This is the white printed layer of a heater's control panel. It lies under a clear film of the same outline and is glued into a recess 202.6 x 69.6 mm with 3.3 mm corners, 0.2 mm deep for both layers together.

Datum: the recess's middle, x right, y up the slope. Two red displays, each 50.3 x 19 with lit digits 48 x 14, sit behind it at x -54 and 4, y 13.5. Two 3 mm lamps are at x -84, y 18.5 and 8.5. Two key switches are at x -54 and 4, y -13.5, each behind a 24 mm round opening, with its top 0.1 mm under this layer; a finger pushes them through the film by 0.25 mm. A knob's shaft comes through at x 76, y -13.5, inside a raised ring that reaches out 10.3 mm.

It sees room temperature, wiping and ethanol on the film above. We make 2,400 heaters a year, with one each.

The layer has to hide the openings behind it, show the lights and bend at the keys. PET sheet 0.1 mm thick is flexible enough for 0.35 mm of travel across a 24 mm opening, 0.1 mm to reach the key and 0.25 mm to press it, and takes print. It leaves the other 0.1 mm of the recess for the clear film.

The outline is 202 x 69 mm with 3 mm corners, so it has 0.3 mm of play all round. The windows are 48 x 18 mm: they show every lit segment but cover the displays' edges by 1.1 mm at the ends and 0.5 mm above and below. Lamp holes are 3.4 mm. The narrowest web, from lamp hole to window, is 4.3 mm, strong enough to cut and lay by hand.

The keys get no holes. They are printed rings, and the sheet spans their openings. A 22 mm hole clears the ring round the shaft. Printing comes first, then one die cut.

The model, in build123d:

```python
"""Overlay. The white layer under the membrane; the keys are printed on it, and it spans their openings.

The origin is 42.5 mm down the slope from the recess's middle, on the layer's underside; z points out of the panel.
"""

from build123d import *

OVERLAY = (202, 69)
OVERLAY_AT = (0, 42.5)
OVERLAY_T = 0.1
WINDOW, WINDOW_R, WINDOWS = (48, 18), 3, [(-54, 56), (4, 56)]
LAMP_D, LAMPS = 3, [(-84, 61), (-84, 51)]
KNOB_AT = (76, 29)
DAM_D = 18


def film(thickness):
    with BuildPart() as sheet:
        with BuildSketch():
            with Locations(OVERLAY_AT):
                RectangleRounded(*OVERLAY, WINDOW_R)
            with Locations(KNOB_AT):
                Circle(DAM_D / 2 + 2, mode=Mode.SUBTRACT)
        extrude(amount=thickness)
    return sheet.part


with BuildPart() as overlay:
    add(film(OVERLAY_T))
    with BuildSketch():
        with Locations(*WINDOWS):
            RectangleRounded(*WINDOW, WINDOW_R)
        with Locations(*LAMPS):
            Circle(LAMP_D / 2 + 0.2)
    extrude(amount=OVERLAY_T, mode=Mode.SUBTRACT)

result = overlay.part
```
